The fixed part of a small outrunner motor is wanted: it joins stator and bearings to a quadcopter's arm. Heights are from the arm's top face, on the motor's axis.

- Arm: flat, 25.2 mm wide under the motor and reaching 16 mm past the axis, with a 7.5 mm hole on the axis. Four M3 screws enter 3 mm from below at 45° to the arm, alternately 8 and 9.5 mm from the axis.
- Bearings: two, 3 x 8 x 3 mm, the lower from 0.2 to 3.2 mm, the upper from 9.2 to 12.2 mm.
- Stator: bore 9.64 mm, underside at 6.4 mm, 4 mm tall.
- Rotor: a 27 mm ring whose lower edge is at 4.3 mm, 0.22 mm of air gap inside.
- Three winding leads leave toward the arm's root, 1.7 mm apart and about 1.5 mm up.

Outside 6 mm radius, stay below 4 mm. It takes 3 N of thrust, 0.05 N m, and a 100 N check load along the axis. The windings need cooling air. 8,000 a year, outdoors.

With 0.22 mm of air gap, the bearings and the stator must share one axis, so one turned piece carries all three. It is aluminium 6061-T6, turned, then milled and anodised.

A 9.6 mm tube fits the stator's bore. Inside it the two bearing seats are 7.995 mm, and the 6.8 mm bore between them leaves a 0.6 mm step for each outer ring to stop on. The tube's wall at the upper seat is 0.8 mm. Below the stator the tube thickens to an 11 mm collar, whose shoulder sets the height of 6.4 mm.

The foot plate is 3.4 mm thick. The screws enter 3 mm, so they use nearly all of the thread without reaching the windings. The 100 N check puts 25 N on each.

Three curved slots, 3.4 mm wide, lie under the coils, but the arm covers them from below, so they let no air through. The coils' air passes between the foot plate and the rotor's ring instead: that gap is 4.3 - 3.4 = 0.9 mm high, and round the 26.2 mm rim it opens π x 26.2 x 0.9 = 74 mm², about as much as the three slots together. For the slots to add to it, they must be milled out through the rim, like the notch for the leads. A 6.4 mm notch toward the arm's root lets out the leads. The rim flares from 23.8 to 26.2 mm, inside the rotor's diameter.

CAD program (CadQuery, mm):

```python
"""Motor base."""

import math
import cadquery as cq

MOTOR_PITCH, MOTOR_HOLE_TURN = (16, 19), 45  # the 16 x 19 M3 motor cross
BASE_FOOT_D, BASE_D, BASE_FLARE, BASE_T = 23.8, 26.2, 2.2, 3.4
BASE_VENT_R, BASE_VENT_W, BASE_VENT_ARC, BASE_NOTCH = 9, 3.4, 30, (6.8, 6.4)
COLLAR_D, TUBE_D, TUBE_TOP, TUBE_BORE = 11, 9.6, 12.2, 6.8
BEARING_D = 8
BEARING_W = 3
BEARING_Z = (0.2, TUBE_TOP - BEARING_W)
LEAD_IN, BEARING_SEAT = 0.3, BEARING_D - 0.005
STATOR_Z = 6.4
M3 = 3


def polar(r, angle):
    return r * math.cos(math.radians(angle)), r * math.sin(math.radians(angle))


MOTOR_HOLES = [polar(MOTOR_PITCH[k % 2] / 2, MOTOR_HOLE_TURN + 90 * k) for k in range(4)]


def turned(profile):
    """A round piece from its half section (radius, height)."""
    return cq.Workplane("XZ").polyline(profile).close().revolve(360, (0, 0, 0), (0, 1, 0))


BASE_OUTSIDE = [(TUBE_D / 2 - 0.2, TUBE_TOP), (TUBE_D / 2, TUBE_TOP - 0.4), (TUBE_D / 2, STATOR_Z), (COLLAR_D / 2, STATOR_Z), (COLLAR_D / 2, BASE_T), (BASE_D / 2, BASE_T), (BASE_D / 2, BASE_FLARE), (BASE_FOOT_D / 2, 0)]
BASE_LOWER_SEAT = [(BEARING_D / 2 + 0.2, 0), (BEARING_SEAT / 2, LEAD_IN), (BEARING_SEAT / 2, BEARING_Z[0] + BEARING_W), (TUBE_BORE / 2, BEARING_Z[0] + BEARING_W)]
BASE_UPPER_SEAT = [(BEARING_D / 2 + 0.2, TUBE_TOP), (BEARING_SEAT / 2, TUBE_TOP - LEAD_IN), (BEARING_SEAT / 2, BEARING_Z[1]), (TUBE_BORE / 2, BEARING_Z[1])]


def base_vents():
    """Three curved slots, which the arm covers from below, and the notch toward the arm's root where the leads leave."""
    vents = (
        cq.Workplane("XY")
        .center(-BASE_NOTCH[0] - 5, 0)
        .rect(10, BASE_NOTCH[1])
        .extrude(BASE_T)
        .edges("|Z")
        .fillet(BASE_VENT_W / 2)
    )
    inner, outer = BASE_VENT_R - BASE_VENT_W / 2, BASE_VENT_R + BASE_VENT_W / 2
    for angle in (-90, 0, 90):
        start, end = angle - BASE_VENT_ARC / 2, angle + BASE_VENT_ARC / 2
        slot = (
            cq.Workplane("XY")
            .moveTo(*polar(inner, start))
            .threePointArc(polar(inner, angle), polar(inner, end))
            .threePointArc(
                polar(math.hypot(BASE_VENT_R, BASE_VENT_W / 2), end + math.degrees(math.atan2(BASE_VENT_W / 2, BASE_VENT_R))),
                polar(outer, end),
            )
            .threePointArc(polar(outer, angle), polar(outer, start))
            .threePointArc(
                polar(math.hypot(BASE_VENT_R, BASE_VENT_W / 2), start - math.degrees(math.atan2(BASE_VENT_W / 2, BASE_VENT_R))),
                polar(inner, start),
            )
            .close()
            .extrude(BASE_T)
        )
        vents = vents.union(slot)
    return vents


base = (
    turned(BASE_OUTSIDE + BASE_LOWER_SEAT + BASE_UPPER_SEAT[::-1])
    .cut(base_vents())
    .copyWorkplane(cq.Workplane("XY", origin=(0, 0, BASE_T)))
    .pushPoints(MOTOR_HOLES)
    .hole(M3)  # tapped M3
)

result = base
```
